Four bolts clamp a sliding servo motor to an aluminium mounting plate. This part takes their threads on the far side, inside a closed belt housing, and moves with the motor while the belt is tensioned.

- Bolts: M6, on a 63.6 mm square round the motor's axis.
- The motor's pulley, 44 mm across, is already fitted and must pass through.
- The belt runs 8.5 mm from the mounting plate.
- The housing leaves 38 mm above and below the axis, and 39.8 mm on the side away from the tension screw. The motor can move 1.5 mm that way.
- An M4 tension screw pushes on one edge, its axis 4 mm from the mounting plate.
- Peak motor torque 7.2 N m. One for each of 800 actuators a year.

Loose nuts would each need a spanner behind the belt, and aluminium threads would wear with every belt change. One steel plate with four M6 threads solves both. It is laser-cut from S235, drilled, tapped and zinc plated.

At 6 mm thick it gives one bolt diameter of thread and stays 2.5 mm clear of the belt. It also gives the tension screw a full edge to push on, since the screw's tip lies between 2 and 6 mm from the mounting plate.

The 50 mm hole passes the pulley with 3 mm all round. The outside is 73.6 mm square, which leaves 1.2 mm to the housing above and below. That is why only 2 mm of metal remains outside each thread. The corners are rounded to 5 mm about the bolts.

The model, in CadQuery:

```python
"""Nut plate."""

from math import sqrt
import cadquery as cq

NUT_PLATE_T, NUT_PLATE_R, PULLEY_WAY_D = 6, 5, 50
MOTOR_PCD = 90
BOLT_SQUARE = MOTOR_PCD / sqrt(2)

size = BOLT_SQUARE + 2 * NUT_PLATE_R
plate = (
    cq.Workplane("XY")
    .rect(size, size)
    .extrude(NUT_PLATE_T)
    .edges("|Z")
    .fillet(NUT_PLATE_R)
)
plate = plate.cut(cq.Workplane("XY").circle(PULLEY_WAY_D / 2).extrude(NUT_PLATE_T))
plate = plate.cut(
    cq.Workplane("XY")
    .rarray(BOLT_SQUARE, BOLT_SQUARE, 2, 2)
    .circle(6 / 2)
    .extrude(NUT_PLATE_T)
)

result = plate
```
